- Closes the bay in a robot's elbow that holds one motor and the harness. IP54.
- Datum: the elbow axis and the bay's milled mouth.
- Mouth outline, corners in mm: (-146,-64) (-20,-94) (60,-101) (194,-98) (194,104) (160,124) (-82,124) (-88,82) (-146,72).
- M6 threads: (-138,-57) (-15,-86.5) (186,-90) (186,99) (50,116) (-75,116) (-138,65).
- A 1 mm rubber gasket lies on the mouth, squeezed to 0.8.
- Motor on (105,0): 128 mm across, standing 82 mm out of the mouth, with an encoder of 90 mm diameter out to 120 mm. Its power plug reaches back to x = 12.
- The cover comes off for service. 1,200 a year.

The motor stands 120 mm out of the bay, so the cover is a deep cup, 130 mm high. With a 5 mm wall and the gasket, 5.8 mm stays free over the encoder. Beside the motor, at the bay's far edge, about 3 mm is left; the rest of the cup gives the plugs and leads their room.

I cast it in sand, in A356: the outline is irregular, and the part is light to lift off. The walls lean inward all round so that the pattern draws, and the crown's edge is rounded.

The flange follows the mouth, 16 mm wide and 6 mm thick, which leaves room for the screw heads beside the wall. Its underside is milled flat, as the gasket is squeezed by only 0.2 mm. Seven 6.6 mm holes match the threads.

CAD program (build123d, mm):

```python
"""Elbow motor cover. The elbow axis is y, which points out of the bay; the bay's mouth is at y = 60, and the cover is drawn on it without the gasket."""

from collections import namedtuple
from functools import cache
from math import radians, sin, tan
from build123d import *

Flat = namedtuple("Flat", "side at")  # a machined face
Bore = namedtuple("Bore", "side at centre d depth fit", defaults=[False])  # a fit has a lead-in; H7, under a bearing M7 or N7
Drilled = namedtuple("Drilled", "side at points d depth")  # through holes
Tapped = namedtuple("Tapped", "side at points d depth blind", defaults=[True])
Blind = namedtuple("Blind", "side at points d depth reamed point", defaults=[True, None])  # ends in the drill's point
Groove = namedtuple("Groove", "side at points inside d depth")
Cup = namedtuple("Cup", "axis rim flange top foot crown edge")  # a flanged cover: three levels, two outlines, edge radius


def box(u0, u1, v0, v1, r=0):
    return [(u0, v0, r), (u1, v0, r), (u1, v1, r), (u0, v1, r)]


PITCH = {4: 0.7, 5: 0.8, 6: 1, 8: 1.25, 10: 1.5, 12: 1.75, 16: 2, 20: 2.5}
CLEAR = {4: 4.5, 5: 5.5, 6: 6.6, 8: 9, 10: 11, 12: 13.5, 16: 17.5, 20: 24}
REAMER_ROOM = 0.5  # drilled beyond a reamed hole
LEAD = 0.5  # lead-in chamfers
BLEND = 3  # rounds the crown's edge where a corner is filled out; this cover has no such corner
DRILL_POINT = 140
COVER_WALL = 5
COVER_FLANGE = 15
BAY = [(-146, -64, 8), (-20, -94, 60), (60, -101, 60), (194, -98, 14), (194, 104, 14), (160, 124, 20), (-100, 124, 20), (-146, 72, 14)]
BAY_MOUTH = [*BAY[:6], (-82, 124, 10), (-88, 82, 6), (-146, 72, 8)]
BAY_SIDES = (-82, 60)
BAY_SCREWS = [(-138, -57), (-15, -86.5), (186, -90), (186, 99), (50, 116), (-75, 116), (-138, 65)]
ELBOW_COVER = Cup("y", BAY_SIDES[1], 66, 190, None, [(-116, -42, 8), (-20, -66, 40), (50, -76, 40), (176, -76, 12), (176, 76, 12), (150, 96, 16), (-58, 96, 10), (-66, 58, 16), (-116, 50, 10)], 6)
ELBOW_COVER_CUTS = [Flat("-y", BAY_SIDES[1]), Drilled("-y", BAY_SIDES[1], BAY_SCREWS, CLEAR[6], 6)]


def unit(side):
    return Vector(*[(-1 if side[0] == "-" else 1) * (a == side[-1]) for a in "xyz"])


def spot(side, at, p=(0, 0)):
    return Vector({"x": (at, p[0], p[1]), "y": (p[0], at, p[1]), "z": (p[0], p[1], at)}[side[-1]])


def on(side, at, p=(0, 0), spin=0):
    """A place on that side, with z pointing out of it."""
    return Location(Plane(spot(side, at, p), (0, 1, 0) if side[-1] == "x" else (1, 0, 0), unit(side))) * Rot(0, 0, spin)


def level(axis, at):
    return {"x": Plane.YZ.offset(at), "y": Plane.XZ.offset(-at), "z": Plane.XY.offset(at)}[axis]


def outline(points):
    """A sketch through the corners, rounded where they carry a radius."""
    corners = []
    for before, here, after in zip([points[-1], *points], points, [*points[1:], points[0]]):
        p, r = Vector(*here[:2]), here[2] if len(here) > 2 else 0
        a, b = (Vector(*before[:2]) - p).normalized(), (Vector(*after[:2]) - p).normalized()
        half = radians(a.get_angle(b)) / 2
        corners.append([p + a * (r / tan(half)), p + (a + b).normalized() * (r / sin(half) - r), p + b * (r / tan(half))] if r else [p])
    with BuildSketch() as sketch:
        with BuildLine():
            for corner, following in zip(corners, [*corners[1:], corners[0]]):
                if len(corner) > 1:
                    ThreePointArc(*corner)
                Line(corner[-1], following[0])
        make_face()
    face = sketch.sketch.face()
    return face if face.normal_at().Z > 0 else -face


def inset(points, by, least=2):
    """The outline, smaller all round, with no radius under least."""
    sense = 1 if sum(p[0] * q[1] - q[0] * p[1] for p, q in zip(points, [*points[1:], points[0]])) > 0 else -1
    out = []
    for before, here, after in zip([points[-1], *points], points, [*points[1:], points[0]]):
        p, r = Vector(*here[:2]), here[2] if len(here) > 2 else 0
        a, b = (p - Vector(*before[:2])).normalized(), (Vector(*after[:2]) - p).normalized()
        q = p + Vector(-a.Y - b.Y, a.X + b.X) * (sense * by / (1 + a.dot(b)))
        out.append((q.X, q.Y, r and max(r - by * (1 if a.cross(b).Z * sense > 0 else -1), least)))
    return out


def edges_at(part, axis, at):
    index = "xyz".index(axis)
    return [e for e in part.edges() if all(abs(tuple(e @ t)[index] - at) < 1e-4 for t in (0, 0.4, 0.8))]


def slab(axis, start, end, shape, edge=0, mode=Mode.ADD, place=Location()):
    """Extrudes an outline along an axis; edge rounds its far end."""
    face = shape if isinstance(shape, Face) else outline(shape)
    with BuildPart() as body:
        extrude(level(axis, start) * face, abs(end - start), dir=unit(axis) * (1 if end > start else -1))
        if edge:
            fillet(edges_at(body.part, axis, end), edge)
    add(place * body.part, mode=mode)


def blend(axis, sections, edge=0, ruled=True, mode=Mode.ADD):
    """Lofts through (level, outline) pairs; edge rounds the last one."""
    faces = [level(axis, at) * (shape if isinstance(shape, Face) else outline(shape)) for at, shape in sections]
    with BuildPart() as body:
        loft(faces, ruled=ruled)
        if edge:
            fillet(edges_at(body.part, axis, sections[-1][0]), edge)
    add(body.part, mode=mode)


def spun(axis, profile, angle=360, mode=Mode.ADD, place=Location()):
    """Revolves (radius, level) corners about an axis; a part of a turn lies evenly about +z, or about +x if the axis is z."""
    radial = Vector(1, 0, 0) if axis == "z" else Vector(0, 0, 1)
    face = Plane((0, 0, 0), radial, radial.cross(unit(axis))) * outline(profile)
    about = Axis((0, 0, 0), unit(axis))
    with BuildPart() as body:
        revolve(face.rotate(about, -angle / 2 if angle < 360 else 0), about, angle)
    add(place * body.part, mode=mode)


def tap_drill(d):
    return round(d - PITCH[d] + 0.001, 1)


def drill_d(cut):
    """The drill for a tapped or blind hole."""
    return tap_drill(cut.d) if isinstance(cut, Tapped) else round(cut.d - 0.2 * cut.reamed, 1)


def drill_depth(cut):
    """How deep a blind hole has the drill's full diameter."""
    return cut.depth + (2.5 * PITCH[cut.d] if isinstance(cut, Tapped) else REAMER_ROOM * cut.reamed)


def cutter(cut):
    """What a hole, bore or groove takes away, below z = 0."""
    r, above = cut.d / 2, 1
    if isinstance(cut, Groove):
        with BuildPart() as body:
            spun("z", box(cut.inside / 2, r, -cut.depth, 0))
        return body.part
    if isinstance(cut, Blind) or isinstance(cut, Tapped) and cut.blind:
        core, deep, tip = drill_d(cut) / 2, drill_depth(cut), getattr(cut, "point", None) or DRILL_POINT
        floor = [*[(r, -cut.depth), (core, -cut.depth)] * (core < r), (core, -deep), (0, -deep - core / tan(radians(tip / 2)))]
    else:
        floor = [(r, -cut.depth), (0, -cut.depth)]
    mouth = [(r + LEAD, 0), (r, -LEAD)] if isinstance(cut, Bore) and cut.fit else [(r, above)]
    with BuildPart() as body:
        spun("z", [(0, mouth[0][1]), *mouth, *floor])
    return body.part


def places(cut):
    return [cut.centre] if isinstance(cut, Bore) else cut.points


def machine(cuts):
    """Takes the bores, grooves, counterbores and holes out of the piece."""
    tools = [(cut, cutter(cut)) for cut in cuts if not isinstance(cut, Flat)]
    if tools:
        add([on(cut.side, cut.at, p) * tool for cut, tool in tools for p in places(cut)], mode=Mode.SUBTRACT)


def cup(shape, rim, corner=None):
    """A flanged cover; a corner of its crown may be filled out."""
    way = 1 if shape.top > shape.rim else -1
    with BuildPart() as cover:
        slab(shape.axis, shape.rim, shape.flange, rim, 1.5)
        blend(shape.axis, [(shape.flange - way, shape.foot), (shape.top, shape.crown)], shape.edge)
        flange = next(f for f in cover.faces() if f.inner_wires())
        fillet(flange.inner_wires()[0].edges(), 2)
        if corner:
            slab(shape.axis, shape.flange - way, shape.top, corner, BLEND)
        blend(shape.axis, [(shape.rim - way, inset(shape.foot, COVER_WALL)), (shape.top - way * COVER_WALL, inset(shape.crown, COVER_WALL, 3))], 2.5, mode=Mode.SUBTRACT)
    add(cover.part)


@cache
def elbow_cover_casting():
    with BuildPart() as cover:
        cup(ELBOW_COVER._replace(foot=inset(BAY_MOUTH, COVER_FLANGE + 1, 7)), BAY_MOUTH)
    return cover.part


def machined(casting, cuts):
    with BuildPart() as piece:
        add(casting)
        machine(cuts)
    return piece.part


@cache
def make_elbow_cover():
    return machined(elbow_cover_casting(), ELBOW_COVER_CUTS)


result = make_elbow_cover()
```
